Design the support that holds a 5 kg solvent pump above the floor of a drip tray. The pump's foot plate is 80 x 144 mm and 4 mm thick, with four 7 mm holes at 56 x 124 mm, and its underside must lie 58.5 mm above the tray's floor to bring the pump in line with its pipes; that is also the height of the tray's brim. After a leak the tray may stand full of solvent, which must be able to drain away from under the pump, and the pump must come off from above with no hand underneath; starting torque is 0.6 N m, and 40 supports are needed a year.

A folded U, upside down, does the whole job in one piece: a flat top for the pump and two legs, 58.5 mm high, that are welded to the tray. Both ends stay open, so leaked solvent runs out from underneath. At this height the pump's foot is level with the brim, and a full tray doesn't drown the motor.

The top is 100 x 150 mm, which supports the whole 80 x 144 mm foot and keeps it off the bends.

No hand may be needed under the stool to hold a nut. Four 8.7 mm holes therefore take M6 clinch nuts, pressed in beforehand, and the pump is screwed on from above. The nuts are of age-hardened stainless steel, 17-4PH, because ordinary ones are too soft to be pressed into 304. The nuts' centres lie 20 mm inside the legs' inner faces, which leaves room for the press tool.

Sheet of 2 mm is ample: 50 N in the middle of 96 mm gives 1,200 N mm on 100 mm³, or 12 N/mm². It is 304, laser cut and folded, because it may stand in solvent after a leak.

CAD program (build123d, mm):

```python
"""Pump stool. The pump stands on z = 0, and the tray's floor lies at z = -58.5."""

from build123d import *

UP = (0, 0, 1)
BOTH = (-1, 1)
RAIL = 40
FOOT_H = 20
SILL_Z = FOOT_H + RAIL
TRAY_T = 1.5
TRAY_Z = SILL_Z + TRAY_T
SHELF_T = 2
PUMP_Z = 180
PUMP_AXIS_H = 60
PUMP_HOLES = (124, 56)


def corners(length, width):
    return [(i * length / 2, j * width / 2) for j in BOTH for i in BOTH]


def rod(d, z0, z1, places=((0, 0),), plane=Plane.XY, mode=Mode.ADD):
    """Round bosses from z0 to z1 over the plane."""
    with BuildSketch(plane.offset(z0), mode=Mode.PRIVATE) as section:
        with Locations(*places):
            Circle(d / 2)
    extrude(section.sketch, z1 - z0, mode=mode)


def bore(d, z0, z1, places=((0, 0),), plane=Plane.XY):
    rod(d, z0, z1, places, plane, Mode.SUBTRACT)


def folded(points, t, z0, z1, plane=Plane.XY):
    """Sheet folded square along the middle line through points, from z0 to z1 over the plane. The inside radius is t."""
    middle = [Vector(p) for p in points]
    across = [Vector(UP).cross(b - a).normalized() for a, b in zip(middle, middle[1:])]
    mitres = [across[0], *(m + n for m, n in zip(across, across[1:])), across[-1]]
    turns = [m.cross(n).Z for m, n in zip(across, across[1:])]
    with BuildSketch(plane.offset(z0), mode=Mode.PRIVATE) as section:
        with BuildLine():
            faces = [[p + m * side * t / 2 for p, m in zip(middle, mitres)] for side in BOTH]
            for side, face in zip(BOTH, faces):
                FilletPolyline(*face, radius=[t if side * turn > 0 else 2 * t for turn in turns])
            for end in (0, -1):
                Line(faces[0][end], faces[1][end])
        make_face()
    extrude(section.sketch, z1 - z0, dir=plane.z_dir)


def channel(width, depth, t, z0, z1, plane=Plane.XY):
    """A folded U: the outside of its web lies on y = 0, and its legs point to -y."""
    x = (width - t) / 2
    folded([(-x, -depth), (-x, -t / 2), (x, -t / 2), (x, -depth)], t, z0, z1, plane)


with BuildPart() as stool:
    channel(PUMP_HOLES[1] + 44, PUMP_Z - PUMP_AXIS_H - TRAY_Z, SHELF_T, -75, 75, Plane.XZ)
    bore(8.7, -SHELF_T, 0, corners(*PUMP_HOLES[::-1]))  # for M6 clinch nuts

result = stool.part
```
